An end block on an aluminium beam is screwed on along its lower edge only. Design the piece that ties its upper edge to the beam.

Distances are from the joint face, outward into the block.
- Beam: M6 thread, 16 mm deep, square to the joint face.
- Block: blind round socket, 7.7 mm in diameter and 10 mm deep, in line with that thread.
- A dog-point grub enters the socket from one side. Its 3.5 mm dog is centred 4.5 mm from the joint and can be run in as far as the socket's axis.
- Pull on each piece: 510 N away from the beam, carried by the dog alone.
- Other pins locate the block, so this piece must not push it sideways.
- It goes in before the block, with a hand tool from the free end.
- 2,400 a year.

The pull reaches this piece through a dog on one side, so it needs a collar for the dog to stand behind. That makes it a turned part, in free-cutting 11SMnPb30, blackened.

The head is 7 mm in diameter and 9.5 long, so it has 0.35 mm of air all round in the socket and leaves locating to the pins. A neck 4.2 mm in diameter and 4 wide takes the 3.5 mm dog, run up only until it touches. The collar starts 6.3 mm from the joint and the dog ends at 6.25, so the block can lift only 0.05 mm.

The neck is the weakest section. With 510 N acting 2.8 mm off the axis, bending gives 196 MPa and tension 37, about 230 MPa together. That is well under the yield of drawn bar.

An undercut behind the M6 thread lets the head seat flat on the beam. A 1 mm slot takes a screwdriver.

The part in FreeCAD (millimetres):

```python
"""Anchor stud."""

import FreeCAD as App
import Part
from FreeCAD import Vector

LEAD_IN = 0.5
BLOCK_LONG = 59
BLOCK_GRUB_Y = 54.5
STUD_THREAD = 10
STUD_HEAD = 7
STUD_LONG = 9.5
STUD_NECK = 4.2
STUD_NECK_W = 4
STUD_RELIEF = 4.6
STUD_RELIEF_W = 2
STUD_SLOT = 1
STUD_SLOT_DEEP = 1.2
STUD_GRUB_DOG = 3.5  # ISO 4028: its dog stands behind the stud's collar
STUD_NECK_AT = BLOCK_LONG - BLOCK_GRUB_Y + (STUD_GRUB_DOG - STUD_NECK_W) / 2 + 0.05


def turned(points):
    """Revolves an outline of (radius, z) about z."""
    outline = Part.makePolygon([Vector(r, 0, z) for r, z in [*points, points[0]]])
    return Part.Face(outline).revolve(Vector(0, 0, 0), Vector(0, 0, 1), 360)


r, neck, relief = STUD_HEAD / 2, STUD_NECK / 2, STUD_RELIEF / 2
stud = turned([
    (0, -STUD_THREAD),
    (relief, -STUD_THREAD),
    (3, -STUD_THREAD + 3 - relief),
    (3, -STUD_RELIEF_W),
    (relief, -STUD_RELIEF_W),
    (relief, 0),
    (r, 0),
    (r, STUD_NECK_AT - STUD_NECK_W / 2),
    (neck, STUD_NECK_AT - STUD_NECK_W / 2),
    (neck, STUD_NECK_AT + STUD_NECK_W / 2),
    (r, STUD_NECK_AT + STUD_NECK_W / 2),
    (r, STUD_LONG - LEAD_IN),
    (r - LEAD_IN, STUD_LONG),
    (0, STUD_LONG),
])

# The slot runs out past the head on every open side
slot = Part.makeBox(STUD_HEAD + 2, STUD_SLOT, STUD_SLOT_DEEP + 1,
                    Vector(-r - 1, -STUD_SLOT / 2, STUD_LONG - STUD_SLOT_DEEP))
stud = stud.cut(slot)

result = stud
Part.show(result)
```
